This piece closes one end of a small claw crane's bridge, on show behind glass, and passes up to 85 N to two wheels; we need 3,000 a year. From the middle of its upper edge, y to the back and z down, it takes a 10 mm shaft bush with a 26 mm flange on the inner face (31.5, 17.5), a 4 mm axle tail (−31.5, 17.5), M3 rod screws (±32, 65.5), an inboard motor housing 90.6 wide and 33.5 deep (M3, ±10, 8.5), an outboard circuit board (±23.5, 47) whose rear plug passes through at (12, 40), a switch bracket (9.5 and 17, 50.5) and cable clips (−22, 63.3; −12, 65). Two limit switches lie against its inner face, M2 at (−36.8, 33.5 and 43) and (36.8, 39 and 48.5); their plungers, 6 mm at the neck, run 4.7 mm inboard of the outer face at z 41, end at y ±50.8, and may be pushed in 3.8 mm before this piece meets the cabinet's stops.

The stops fix the width: 50.8 − 3.8 puts the side faces at y ±47, so the piece is a U, 94 mm over its walls. At 3,000 a year it is cut by laser from 1.5 mm stainless 430, bent twice and mirror-polished, with no press tool.

The walls are 35 mm deep beside the motor housing, up to z 31, then slope to 9 mm at the lower edge, z 76. Each plunger neck comes within 1.7 mm of the outer face, while the bend takes up the first 3 mm. A round hole would cut into the bend, so each window, 11.5 mm high and 10 mm deep, runs right through it. A 22 × 8 mm slot passes the board's plug.

The M2 switch screws are tapped straight into the sheet, 1.5/0.4 = 3.75 threads. Board, bracket and clips get 4.2 mm holes for pressed-in M3 fasteners. Shaft and axle seats are drilled in a jig after bending, so bending error doesn't shift them. The bush's flange reaches y 31.5 + 13 = 44.5, but the bend starts at y 47 − 3 = 44 and would lift the flange's edge by 0.09 mm. So a third window, 10 mm high and 4 mm deep, runs through the back bend beside the bush. The flange overlaps the bend over a height of only 7.1 mm, so it clears the window's ends and sits flat. Between this window and the plunger's, 12.75 mm of bend remains.

The model, in build123d:

```python
"""Drive plate."""

from build123d import *

PLATE = 1.5
CLEAR_M3 = 3.4
SPAN, PLATE_W, PLATE_H = 257, 94, 76
END_X = SPAN / 2
INNER_X = END_X - PLATE
ROD_Y = 32
ROD_Z = 65.5
AXLE_Y, AXLE_Z = 31.5, 17.5
HOUSING_W, HOUSING_H, WALL_TOP = 35, 31, 9
HOUSING_SCREW_Y = 10
HOUSING_SCREW_Z = 8.5
CLINCH_D = 4.2
BUSH_SEAT = 10
BUSH_WINDOW_W, BUSH_WINDOW_H = 4, 10  # for the edge of the bush's 26 mm flange
STUB_TAIL = 4
SWITCH_T = 6.4
SWITCH_PITCH = 9.5
BUTTON_X = 2.75
LIMIT_Y, LIMIT_Z = 36.8, 41
WINDOW_W, WINDOW_H = 10, 11.5
HOME_SCREWS_Y = (9.5, 17)
HOME_SCREW_Z = 50.5
BOARD_Z = 47
BOARD_HOLE_X = 23.5
HEADERS = {"J1": (14, 0, 7), "J2": (10, 12, -7), "J3": (8, -12, -7)}  # ways and place; J3 is on the back
PLUG_WINDOW = (22, 8)
MAIN_SHEATH = 7.5
TROLLEY_SHEATH = 6
CLIP_WALL = 1
CLIP_REACH = 5
MAIN_CLIP, TROLLEY_CLIP = (-22, 72), (-4, 65)
X, Y, Z = Vector(1, 0, 0), Vector(0, 1, 0), Vector(0, 0, 1)


def place(origin, z_dir, x_dir=None):
    """A piece's origin at a point, with its z (and x) along the given directions."""
    z_dir = Vector(z_dir)
    return Location(Plane(origin=origin, z_dir=z_dir, x_dir=x_dir or (X if abs(z_dir.Z) > 0.9 else Z)))


def outline(points, plane=Plane.XY):
    """A closed outline on a plane; a third number rounds that corner."""
    with BuildSketch(plane) as sketch:
        with BuildLine():
            Polyline([p[:2] for p in points], close=True)
        make_face()
        for x, y, radius in [p for p in points if len(p) == 3]:
            fillet(sketch.vertices().sort_by_distance((x, y, 0))[0], radius)
    return sketch.sketch


def bent(middle, thickness, plane):
    """The section of a bent strip, from the corners of its middle line."""
    points = [Vector(*p) for p in middle]
    ways = [(b - a).normalized() for a, b in zip(points, points[1:])]
    sides = {1: [], -1: []}
    for point, before, after in zip(points, [ways[0], *ways], [*ways, ways[-1]]):
        mitre = Z.cross(before + after) / (1 + before.dot(after))
        turn = before.cross(after).Z
        for side, corners in sides.items():
            corner = point + mitre * side * thickness / 2
            radius = [thickness * (1 if turn * side > 0 else 2)] if abs(turn) > 0.01 else []
            corners.append((corner.X, corner.Y, *radius))
    return outline(sides[-1] + sides[1][::-1], plane)


def discs(plane, diameter, places):
    """Circles on a plane, for holes."""
    with BuildSketch(plane) as sketch:
        with Locations(*places):
            Circle(diameter / 2)
    return sketch.sketch


FRONT_SWITCH = place((-INNER_X, -LIMIT_Y, LIMIT_Z - BUTTON_X), X, Z)
BACK_SWITCH = place((-INNER_X, LIMIT_Y, LIMIT_Z + BUTTON_X), X, -Z)
MAIN_CLIP_AT = place((-END_X, *MAIN_CLIP), -X, Y)
TROLLEY_CLIP_AT = place((-END_X, *TROLLEY_CLIP), -X, -Z)


def switch_screws(switch):
    return [switch * Pos(side * SWITCH_PITCH / 2, 0, SWITCH_T) for side in (-1, 1)]


def clip_screw(clip, sheath):
    return clip * Pos(0, sheath / 2 + CLIP_REACH, 2 * CLIP_WALL)


def seen_along_x(locations):
    return [(p.position.Y, p.position.Z) for p in locations]


HOME_SCREWS = [(y, HOME_SCREW_Z) for y in HOME_SCREWS_Y]
CLIP_SCREWS = [clip_screw(MAIN_CLIP_AT, MAIN_SHEATH), clip_screw(TROLLEY_CLIP_AT, TROLLEY_SHEATH)]
HOUSING_SCREWS = [(side * HOUSING_SCREW_Y, HOUSING_SCREW_Z) for side in (-1, 1)]
STANDOFFS = [(side * BOARD_HOLE_X, BOARD_Z) for side in (-1, 1)]
ROD_ENDS = [(side * ROD_Y, ROD_Z) for side in (-1, 1)]


def end_plate_holes():
    """The holes that both end plates have: rods, shaft bush and stub axle."""
    return [discs(Plane.YZ, CLEAR_M3, ROD_ENDS), discs(Plane.YZ, BUSH_SEAT, [(AXLE_Y, AXLE_Z)]), discs(Plane.YZ, STUB_TAIL, [(-AXLE_Y, AXLE_Z)])]


wall = (PLATE_W - PLATE) / 2
with BuildPart() as plate:
    extrude(bent([(HOUSING_W, -wall), (PLATE / 2, -wall), (PLATE / 2, wall), (HOUSING_W, wall)], PLATE, Plane.XY), PLATE_H, dir=Z)
    side = [(-1, 0), (HOUSING_W, 0, 1.5), (HOUSING_W, HOUSING_H, 3), (WALL_TOP, PLATE_H, 2), (-1, PLATE_H)]
    extrude(outline(side, Plane.XZ), PLATE_W, both=True, mode=Mode.INTERSECT)
    # Windows for the front and back buttons run right through the bends
    with Locations(*[(0, way * (PLATE_W / 2 - PLATE), LIMIT_Z) for way in (-1, 1)]):
        Box(2 * WINDOW_W, 2 * PLATE, WINDOW_H, mode=Mode.SUBTRACT)
    # One more in the back bend, whose inside radius would lift the bush's flange
    with Locations((0, PLATE_W / 2 - PLATE, AXLE_Z)):
        Box(2 * BUSH_WINDOW_W, 2 * PLATE, BUSH_WINDOW_H, mode=Mode.SUBTRACT)
    with BuildSketch(Plane.YZ):
        with Locations((-HEADERS["J3"][1], BOARD_Z + HEADERS["J3"][2])):
            RectangleRounded(*PLUG_WINDOW, 1.5)
    extrude(amount=PLATE, mode=Mode.SUBTRACT)
    clinched = STANDOFFS + HOME_SCREWS + seen_along_x(CLIP_SCREWS)
    tapped_m2 = seen_along_x(switch_screws(FRONT_SWITCH) + switch_screws(BACK_SWITCH))
    for holes in (*end_plate_holes(), discs(Plane.YZ, CLEAR_M3, HOUSING_SCREWS), discs(Plane.YZ, CLINCH_D, clinched), discs(Plane.YZ, 2, tapped_m2)):
        extrude(holes, PLATE, both=True, mode=Mode.SUBTRACT)

result = plate.part
```
